- Floor of a wheeled steam autoclave's cabinet. It joins the frame that carries the vessel to the castors.
- Datum: cabinet centre at floor level; x right, y rear, z up.
- Four mild steel uprights are welded on its top face at z 82.5, their corners at (±232, −170) and (±232, 277). Each brings up to 335 N.
- Two mild steel castor beams, 40 wide, are welded beneath at y −234 and 283. M10 stems at x ±212 may poke through.
- Side panels' inner faces: x ±248.8; rear panel's: y 318.8. All end at z 45. The side panels' flanges turn in to x ±229, at y −265 to −263.8 and 317.6 to 318.8; to come off, a side panel first slides 8 mm back.
- Corner posts fill x ±188 to ±250, y −320 to −265.
- The door's lower pivot, an M5 stud, stands at (−174, −311) with its collar at z 47.5.
- A 10 mm relief pipe passes at (−171, 196).
- M4 screws: (±120, −186), (±100, 182), and through the rear panel at (±120, z 55).
- 400 a year.

The uprights don't stand over the front castor beam, so the floor has to bridge. I fold it from 2.5 mm DC01, which welds readily to mild steel, and turn the sides down 37.5 mm. With 335 N standing 79 mm from the front beam of a 517 mm span, one skirt alone sees 22 N m over 586 mm³, or 38 MPa.

The skirts' outer faces lie at x ±248.8 and y 318.8, so they back the panels. The side skirts start 10 mm behind the posts, and the floor narrows to 372 mm to pass between them. Its front edge turns down at y −295.

The door's pivot stands further forward and lower, so a 24 mm wide tab runs out from the front flange at z 47.5, with a 6.4 mm hole for a clinch nut. Holes of 12 mm clear the castor stems, and one of 16 mm clears the relief pipe. The outline is laser cut and its edges are broken 0.3 mm.

The model, in CadQuery:

```python
"""Base."""

import math

import cadquery as cq

HALF, FRONT, REAR, SKIRT_Z = 250, -320, 320, 45
PANEL = 1.2
BASE_T = 2.5
BASE_Z = 80
FLOOR_Z, INNER, BACK = BASE_Z + BASE_T, HALF - PANEL, REAR - PANEL
POST_Y = -265
BAY_Y = -200
PIVOT_X, PIVOT_Y = -174, -311
CASTOR_X = 212
CASTOR_YS = (-234, 283)
EDGE_BREAK = 0.3  # on the cabinet's cut edges
VY = 25
BORE_R = 185
WALL = 3
PORTS = {"gauge": -45, "spare": -31, "exhaust": -135, "safety": 135, "probe": 75, "vacuum": 105, "pressure": -152}
PORT_SEAL = (13.7, 16.2, 20.6, 2)
BOSS_L = 24
VALVE_OUT = 28
CHASSIS_Y = 200
SIDES = (-1, 1)

CASTORS = [(s * CASTOR_X, y) for y in CASTOR_YS for s in SIDES]
FOOT_SCREWS = [(s * 120, BAY_Y + 14) for s in SIDES]
CHASSIS_SCREWS = [(s * 100, CHASSIS_Y - 18) for s in SIDES]
SKIRT_SCREWS = [(s * 120, SKIRT_Z + 10) for s in SIDES]
RELIEF_R = BORE_R + WALL + BOSS_L + PORT_SEAL[3] + VALVE_OUT
RELIEF_A = math.radians(PORTS["safety"])
RELIEF = (RELIEF_R * math.cos(RELIEF_A), VY + RELIEF_R * math.sin(RELIEF_A))


def block(x, y, z, bends, r):
    """A block between the given limits, rounded at the bends."""
    return (
        cq.Workplane("XY", origin=(x[0], y[0], z[0]))
        .box(x[1] - x[0], y[1] - y[0], z[1] - z[0], centered=False)
        .edges(bends)
        .fillet(r)
    )


def break_edges(part, t):
    """Chamfers the outline of a sheet piece on both faces."""
    return (
        part.faces()
        .filter(lambda f: 2 * f.Area() < t * f.outerWire().Length())
        .edges()
        .filter(lambda e: e.Length() > t + 0.1)
        .chamfer(EDGE_BREAK)
    )


blank = False

# floor with its side skirts
ends = (POST_Y + 10, BACK - 8)
floor = block((-INNER, INNER), ends, (SKIRT_Z, FLOOR_Z), "|Y and >Z", 2 * BASE_T).cut(
    block((BASE_T - INNER, INNER - BASE_T), ends, (SKIRT_Z, BASE_Z), "|Y and >Z", BASE_T)
)

# rear skirt
width = (-225, 225)
rear = block(width, (0, BACK), (SKIRT_Z, FLOOR_Z), "|X and >Y and >Z", 2 * BASE_T).cut(
    block(width, (0, BACK - BASE_T), (SKIRT_Z, BASE_Z), "|X and >Y and >Z", BASE_T)
)

# front skirt
width = (-186, 186)
front = block(width, (-295, 0), (SKIRT_Z + 8, FLOOR_Z), "|X and <Y and >Z", 2 * BASE_T).cut(
    block(width, (-295 + BASE_T, 0), (SKIRT_Z + 8, BASE_Z), "|X and <Y and >Z", BASE_T)
)

# tab for the door's pin
width = (-186, -162)
tab = block(width, (FRONT + 1, -295 + BASE_T), (SKIRT_Z, 60), "|X and >Y and <Z", 2 * BASE_T).cut(
    block(width, (FRONT + 1, -295), (SKIRT_Z + BASE_T, 60), "|X and >Y and <Z", BASE_T)
)

part = floor.union(rear).union(front).union(tab)
if not blank:
    part = break_edges(part, BASE_T)

top = cq.Workplane("XY", origin=(0, 0, FLOOR_Z))
part = part.copyWorkplane(top).pushPoints(CASTORS).circle(12 / 2).cutBlind(-6)
part = part.copyWorkplane(top).pushPoints([RELIEF]).circle(16 / 2).cutBlind(-6)
part = part.copyWorkplane(top).pushPoints(FOOT_SCREWS + CHASSIS_SCREWS).circle(4.5 / 2).cutBlind(-6)
part = (
    part.copyWorkplane(cq.Workplane("XY", origin=(0, 0, SKIRT_Z + BASE_T)))
    .pushPoints([(PIVOT_X, PIVOT_Y)])
    .circle(6.4 / 2)
    .cutBlind(-6)
)
part = (
    part.copyWorkplane(cq.Workplane("XZ", origin=(0, REAR, 0)))
    .pushPoints(SKIRT_SCREWS)
    .circle(4.5 / 2)
    .cutBlind(6)
)

result = part
```
